At the outer end of each drone arm, something has to join the arm tube to the plate that carries the motor. Datum: the centre of the tube's end face, with distances outward along its axis.

The tube is carbon, 41.275 outside and 38.1 inside. Two M2.5 screws come in through pod and tube 8 mm inside the end, 25° either side of the top. The motor plate's underside passes 20.9 mm above the datum and rises outward at 3° to the tube. It has two M4 clearance holes, 8.4 and 17.4 mm out.

The pod's neck, bore 41.6, surrounds the first 5 mm beyond the tube, and other hardware begins 22.3 mm out. Two 14 AWG wires and three thin ones must pass through. The rotor's axis is 52 mm out and pulls up with 70 N, with 2 N m of torque about it. Damp, salty air. Quantity: 1,800 a year.

The joint sees 70 × 0.052 = 3.6 N m at the tube's end, and it also fixes the rotor's angle, so I want metal from tube to plate. It is turned from 6061-T6 and then milled.

A sleeve, 37.8 mm in diameter, reaches 28 mm into the tube with 0.15 mm for glue all round. At the sleeve's middle the pull makes 70 × 0.066 = 4.6 N m, and the rotor's torque adds 2 N m sideways, so M = √(4.6² + 2²) = 5 N m. The bond sees about 6M/(d·l²) + 70/(d·l) = 1.1 MPa, which epoxy bears easily. A 41.2 mm shoulder stops on the tube's end and sets the length. The sleeve's wall is 3.1 mm where the M2.5 screws bite and thins to 1.2 mm at the inner end.

Beyond the tube the lower part is milled away, which leaves a tongue along the top that ends 22 mm out. Its upper face is cut at the plate's 3°, and it has 5.5 and 6 mm of M4 thread. The 31.6 mm bore lets the wires through and out under the tongue.

The model, in CadQuery:

```python
"""Motor mount. The origin is the centre of the tube's end face; Z runs outward along the tube, and -X is up."""

import cadquery as cq

POD_LEAN = 3
GLUE = 0.15
TUBE_BORE = 38.1
TUBE_SEAT_R = TUBE_BORE / 2 - GLUE  # epoxy with glass beads centres the tube, seals its ends and keeps the carbon off the aluminium
POD_R = 52
POD_BOTTOM = -37
CAP = 2.28
POST_LENGTH = 50
SPACER = 4
BOARD = 1.6
ESC_Z = POD_BOTTOM + CAP + SPACER
PLATE_Z = ESC_Z + BOARD + POST_LENGTH
MOUNT_OUT = [(TUBE_SEAT_R - 0.5, -28), (TUBE_SEAT_R, -27), (TUBE_SEAT_R, 0), (20.6, 0), (20.6, 5), (23.5, 6.5), (23.5, 22)]
MOUNT_IN = [(15.8, 22), (15.8, -11), (17.7, -13), (17.7, -28)]
TONGUE_ROOT, TONGUE_Z, MOUNT_SCREWS = 3.5, 13, (-42.5, -33.5)
NECK_SCREW_AT, NECK_SCREW_ANGLES = -8, (155, 205)


def pod_on_mount(tool):
    """Moves a piece from the pod's frame to the mount's."""
    return tool.translate((POD_R, 0, 0)).rotate((0, 0, 0), (0, 1, 0), -90 - POD_LEAN)


above_plate = cq.Workplane("XY", origin=(-POD_R, 0, PLATE_Z)).box(30, 60, 10, centered=(False, True, False))
below_tongue = cq.Workplane("XY", origin=(TONGUE_ROOT - POD_R, 0, TONGUE_Z - 50)).box(
    30, 60, 50, centered=(False, True, False)
)
mount_screws = (
    cq.Workplane("XY", origin=(0, 0, PLATE_Z))
    .pushPoints([(x, 0) for x in MOUNT_SCREWS])
    .circle(2)
    .extrude(-8)
)

result = (
    cq.Workplane("XZ")
    .polyline(MOUNT_OUT + MOUNT_IN)
    .close()
    .revolve(360, (0, 0, 0), (0, 1, 0))
    .cut(pod_on_mount(above_plate))
    .cut(pod_on_mount(below_tongue))
    .cut(pod_on_mount(mount_screws))
)

neck_screw = cq.Workplane("YZ", origin=(TUBE_SEAT_R, 0, NECK_SCREW_AT)).circle(1.25).extrude(4, both=True)
for angle in NECK_SCREW_ANGLES:
    result = result.cut(neck_screw.rotate((0, 0, 0), (0, 0, 1), angle))
```
